This piece closes the front of a rack shelf's roof and keeps that edge from sagging.

- Datum: x = 0 at the shelf's middle, y = 0 at the ears' front face (rearward positive), z = 0 at its underside.
- Rack screws: M5, through the ears at x = ±232.55, z = 37.7. The panel is 482.6 mm wide.
- Two inner walls have M3 threads below z = 42.44, at y = 38, x = −119.5 and 64. Together they can hang 22 N on this piece. They are also screwed to the roof and to its rear wall, so they stay level. The screws into this piece are M3 × 5 with undercut countersunk heads, 5.6 mm across and 0.9 mm high.
- The roof behind starts at y = 46.5, between z = 42.44 and 43.65; the tops must be flush, screws included.
- The ears' flanges start at x = ±219.
- Modules slide out below: tops at z = 41.9. Their grips reach z = 43 ahead of y = −0.5.
- The shelf's floor sinks with this piece and has 0.4 mm free below it, so sag must stay under 0.4 mm.
- Ahead of the ears it may rise above the shelf, but no more than stiffness needs.
- 2,000 a year.

Sag settles the shape. A flat strip 46 mm deep in 1.21 mm steel would sag some 30 mm under 22 N over 465 mm. Nothing may hang below it, so the front edge turns up. The L of flange and 13 mm face has I ≈ 660 mm⁴, and 22 × 465³/(48 × 210,000 × 660) = 0.33 mm. A 9 mm face would sag about 1 mm. These sums count bending only. The screws pull 38 mm behind the face, and a free L would twist and sink some 0.9 mm more there; the inner walls, held at the roof and its rear wall, keep the flange from twisting.

The face ends at z = 55.5. At each end a leg 16 mm wide reaches down to z = 29.5, to take the upper rack screw through a 6.6 mm hole. The flange is 437 mm wide, 0.5 mm clear of each ear, and ends 0.5 mm before the roof. Two countersinks, 5.6 mm across, keep its screws flush.

DC01 steel is laser cut, bent once, countersunk and zinc plated. The long edges are broken 0.25 mm, because hands pass under them.

The model, in FreeCAD:

```python
"""Front bar."""

import FreeCAD as App
import Part
from FreeCAD import Vector
import math

PANEL_W, HEIGHT = 482.6, 43.65
RACK_X, RACK_PITCH, RACK_HOLE = 465.1 / 2, 31.75, 6.6
RACK_Z = (HEIGHT - RACK_PITCH) / 2, (HEIGHT + RACK_PITCH) / 2
T, NECK = 1.21, 1  # 18 gauge; reach of a bend relief past the bend
SINK, SINK_HOLE = 5.6, 3.8  # 90 degree countersinks for M3
EDGE_BREAK, LONG_EDGE = 0.25, 20  # on the long cut edges of pieces too large to tumble
TRAY_X = 219
ROOF = HEIGHT - T
EAR_D = 46
BAR_TOP, BAR_FOOT, BAR_LEG, BAR_R = 55.5, 29.5, 16, 4
TOP_SCREW_Y = 38
PITCH = 55.5
BAYS = [PITCH * (k - 1.5) for k in range(3)]
DIVIDERS = {-1: BAYS[0] - PITCH / 2, 1: BAYS[2] + PITCH / 2}
DIVIDER_HOLE = 8.5


def long_cut_edge(edge):
    """Whether an edge is long and straight, and lies clear of the bend."""
    c = edge.CenterOfMass
    in_bend = abs(c.x) < 1 and c.y < 2 * T and c.z < ROOF + 2 * T + NECK
    return isinstance(edge.Curve, Part.Line) and edge.Length > LONG_EDGE and not in_bend


def corner_edges(plate, z):
    """The edges through the thickness of a plate at height z."""
    return [
        e
        for e in plate.Edges
        if abs(e.Length - T) < 1e-5 and abs(e.CenterOfMass.z - z) < 1e-5
    ]


HANGERS = {side: x + side * DIVIDER_HOLE for side, x in DIVIDERS.items()}
TOP_SCREWS = [(x, TOP_SCREW_Y) for x in HANGERS.values()]

span, flange = PANEL_W / 2 - BAR_LEG, TRAY_X - 0.5
neck_top = ROOF + 2 * T + NECK

face = Part.makeBox(PANEL_W, T, BAR_TOP - BAR_FOOT, Vector(-PANEL_W / 2, -T, BAR_FOOT))
face = face.makeFillet(BAR_R, corner_edges(face, BAR_TOP))
face = face.makeFillet(1, corner_edges(face, BAR_FOOT))
for x in (-RACK_X, RACK_X):
    face = face.cut(
        Part.makeCylinder(RACK_HOLE / 2, 3 * T, Vector(x, T, RACK_Z[1]), Vector(0, -1, 0))
    )
face = face.cut(
    Part.makeBox(2 * span, 3 * T, HEIGHT, Vector(-span, -2 * T, neck_top - HEIGHT))
)

# A flange with its bend
bend_y, bend_z = T, ROOF + 2 * T
diagonal = math.sqrt(0.5)


def fold_point(y, z):
    """A point of the fold's profile, at its left end."""
    return Vector(-flange, y, z)


def bend_arc(radius):
    """A quarter turn about the bend's axis, from the neck to the flange."""
    return Part.Arc(
        fold_point(bend_y - radius, bend_z),
        fold_point(bend_y - radius * diagonal, bend_z - radius * diagonal),
        fold_point(bend_y, bend_z - radius),
    ).toShape()


profile = Part.Wire(
    [
        Part.makeLine(fold_point(-T, neck_top), fold_point(-T, bend_z)),
        bend_arc(2 * T),
        Part.makeLine(fold_point(bend_y, ROOF), fold_point(EAR_D, ROOF)),
        Part.makeLine(fold_point(EAR_D, ROOF), fold_point(EAR_D, HEIGHT)),
        Part.makeLine(fold_point(EAR_D, HEIGHT), fold_point(bend_y, HEIGHT)),
        bend_arc(T),
        Part.makeLine(fold_point(0, bend_z), fold_point(0, neck_top)),
        Part.makeLine(fold_point(0, neck_top), fold_point(-T, neck_top)),
    ]
)
fold = Part.Face(profile).extrude(Vector(2 * flange, 0, 0))

# Chamfers the long cut edges, which hands meet; they are brushed at the bench before coating.
bar = face.fuse(fold).removeSplitter()
bar = bar.makeChamfer(EDGE_BREAK, [e for e in bar.Edges if long_cut_edge(e)])

# Sunk into the top of the flange.
for x, y in TOP_SCREWS:
    bar = bar.cut(Part.makeCylinder(SINK_HOLE / 2, 3 * T, Vector(x, y, ROOF - T)))
    bar = bar.cut(Part.makeCone(0, SINK / 2, SINK / 2, Vector(x, y, HEIGHT - SINK / 2)))

result = bar
Part.show(result)
```
